We need 100,000 small pinions a year for the motor that turns a drone's light ring. The shaft is plain, 1 mm across, and stands 4 mm out of the motor's face, with a bearing boss over the first 0.5 mm. Below the shaft, a fixed stop for the motor reaches 1 mm out from that face, and its top is 1.6 mm under the shaft's axis. The mating wheel is acetal: 30 teeth, module 0.4, 20° pressure angle, −0.3 profile shift. Its axis is 8 mm from the motor's, and its teeth lie between 1.75 and 3.35 mm from the motor's face. The ratio is 3:1. The motor turns at 13,000 rpm and gives 0.14 mN·m, or 0.28 at peak, in both directions. Nothing will be greased, and the pinion has to hold on the shaft by itself.

At 3:1 the pinion has 10 teeth. So few teeth would be deeply undercut, so I shift the profile out by 0.3, which thickens the roots and matches the wheel's −0.3; the centre distance stays at 8 mm. The outside comes to 5 mm.

The load is tiny, 0.28 / 2 = 0.14 N at the teeth, so plastic is enough. PA6 is unlike the acetal wheel, which suits a dry mesh, and it's tough enough for a press fit. The bore is 0.96 mm on the 1 mm shaft, with 1.1 mm of plastic between bore and tooth roots to hold the grip. Both ends of the bore have a lead-in, so it can go on either way round.

It's 2.6 mm long against a 1.6 mm wheel. Pressed to 0.2 mm from the shaft's end, it overlaps the wheel by about 0.5 mm on each side and stays clear of the bearing boss. It starts 4 − 0.2 − 2.6 = 1.2 mm from the motor's face, so it clears the motor's stop by 0.2 mm and mustn't be pressed on any deeper.

CAD program (build123d, mm):

```python
"""Pinion, with its axis along Z. z = 0 is the end away from the motor, whose face lies at z = 3.8."""

import math
from build123d import *

SHAFT_D = 1
PRESS = 0.04
MODULE, SHIFT, BACKLASH = 0.4, 0.3, 0.08
PINION_TEETH = 10
PINION_W = 2.6


def upright(points, plane=Plane.XZ):
    """A sketch of a section, to revolve or extrude."""
    with BuildSketch(plane) as sketch:
        Polygon(*points, align=None)
    return sketch.sketch


def teeth(count, z):
    """An involute wheel with a tooth on +X. Pinions are shifted out, wheels in."""
    shift, pressure = SHIFT if count == PINION_TEETH else -SHIFT, math.radians(20)
    pitch = MODULE * count / 2
    base, root, tip = pitch * math.cos(pressure), pitch + MODULE * (shift - 1.25), pitch + MODULE * (shift + (1 if shift > 0 else 0.95))
    involute = lambda angle: math.tan(angle) - angle
    half = lambda r: (MODULE * (math.pi / 2 + 2 * shift * math.tan(pressure)) - BACKLASH / 2) / (2 * pitch) + involute(pressure) - involute(math.acos(min(base / r, 1)))
    at = lambda r, tooth, side: (r * math.cos(turn := 2 * math.pi * tooth / count + side * half(r)), r * math.sin(turn))
    with BuildSketch(Plane.XY.offset(z)) as sketch:
        with BuildLine():
            for k in range(count):
                for side in (-1, 1):
                    Line(at(root, k, side), at(base, k, side))
                    ThreePointArc(*(at(r, k, side) for r in (base, (base + tip) / 2, tip)))
                Line(at(tip, k, -1), at(tip, k, 1))
                Line(at(root, k, 1), at(root, k + 1, -1))
        make_face()
    return sketch.sketch


def pin_bore(d, z0, z1):
    """A bore with a lead-in at each end, as a section."""
    return upright([(0, z0), (d / 2 + 0.2, z0), (d / 2, z0 + 0.2), (d / 2, z1 - 0.2), (d / 2 + 0.2, z1), (0, z1)])


with BuildPart() as pinion:
    extrude(teeth(PINION_TEETH, 0), PINION_W)
    revolve(pin_bore(SHAFT_D - PRESS, 0, PINION_W), Axis.Z, mode=Mode.SUBTRACT)

result = pinion.part
```
